We need the pair of cross beams that carry the tilt reducer inside the positioner's housing. Heights are from the floor, x from the machine's middle. Each beam stands on the housing's feet, whose top is at 605 mm and which begin at x ±615. It ends at the cheeks' inner faces, x ±906. The reducer's bed plate lies on top, underside at 845 mm.

At peak torque the reducer presses up to 28 kN on one beam, entering at x ±160. Its shaft runs in couplings, so sag matters more than strength. The rear beam also carries two 7 kg braking resistors on its rear face, with M8 screws at x ±325 and ±795, at half height. Make both beams alike: 20 pieces a year.

Feet and bed plate leave exactly 240 mm of height, and a 240 × 85 mm channel with 12 mm walls fills it without packing. It is sawn to 1,812 mm so that its ends meet both cheeks and help to hold them apart.

Between the feet it spans 1,230 mm. The 28 kN gives 14 × 0.455 = 6.4 kN m, which over 305,000 mm³ is 21 MPa, and a sag of about 0.13 mm. The couplings won't notice that.

The channel's flat back faces the rear, so the resistors sit on a plain surface. Four M8 threads go straight through the 12 mm web, deep enough to need no nuts behind. The front beam gets the same holes and leaves them empty, which keeps it one part in S355.

The part in FreeCAD (millimetres):

```python
"""Bed beam, drawn along z from its end at the machine's x = +906 toward -x; y = 0 is its rear face, with y toward the front, and x = 0 is its half height."""

import FreeCAD as App
import Part
from FreeCAD import Vector

T19 = 19.05
SIDES = (1, -1)  # either side of the beam's middle
RUNNER = dict(w=240, h=85, wall=12)
CHEEK_X = 925
INSIDE_X = CHEEK_X - T19
RESISTOR_X = 560
RESISTOR_EAR = 235


def sawn(section, length):
    """A length of channel along z."""
    w, h, wall = section["w"], section["h"], section["wall"]
    bar = Part.makeBox(w, h, length, Vector(-w / 2, 0, 0))
    inside = Part.makeBox(w - 2 * wall, h, length, Vector(-w / 2 + wall, wall, 0))
    return bar.cut(inside)


def drilled(piece, places, d, depth):
    """Holes into the piece from its rear face, along y."""
    return piece.cut([Part.makeCylinder(d / 2, depth, place, Vector(0, 1, 0)) for place in places])


RESISTOR_TAPS = [Vector(0, 0, INSIDE_X + s * RESISTOR_X + u) for s in SIDES for u in (-RESISTOR_EAR, RESISTOR_EAR)]


def make_bed_beam():
    beam = sawn(RUNNER, 2 * INSIDE_X)
    return drilled(beam, RESISTOR_TAPS, 8, RUNNER["wall"])


result = make_bed_beam()
Part.show(result)
```
